- Centres a welding torch's bracket on a robot's tool flange, so the bracket can come off and go back to the same place.
- Datum: the plane where flange and bracket meet.
- Flange: a round recess, 31.5 mm across and 6 mm deep.
- Bracket: a facing recess, 31.5 mm across and 4 mm deep, on the same axis.
- Four M6 screws clamp the two faces together and carry the load; a separate pin sets the angle.
- Both neighbours are anodised aluminium.
- It is fitted and removed by hand, in a dusty shop.
- 400 per year.

Two equal recesses face each other, so a plain loose ring can centre both, and the bracket needs no turned spigot.

The outside is 31.46 mm, a sliding fit in both. At nominal sizes each side can sit 0.02 mm off centre, so the bracket lies within 0.04 mm of the flange's axis.

Together the recesses are 10 mm deep. The ring is 9.5 mm long, which leaves 0.5 mm free. The clamped faces always meet before the ring can hold them apart.

The screws carry the load, so the ring needs only enough wall to stay round: the bore is 23.5 mm, for a wall of 4 mm. All edges have 0.5 mm chamfers to find the recess and to clear dirt in its corner. It is turned from 6061 and anodised, like the faces that it slides on.

The part in CadQuery (millimetres):

```python
"""Pilot ring."""

import cadquery as cq

SLIP = 0.04
ISO_RECESS = 31.5
ISO_RECESS_H = 6
BRACKET_PILOT_H = 4

result = (
    cq.Workplane("XY", origin=(0, 0, -ISO_RECESS_H))
    .circle((ISO_RECESS - SLIP) / 2)
    .circle((ISO_RECESS - 8) / 2)
    .extrude(ISO_RECESS_H + BRACKET_PILOT_H - 0.5)
    .edges("%CIRCLE")
    .chamfer(0.5)
)
```
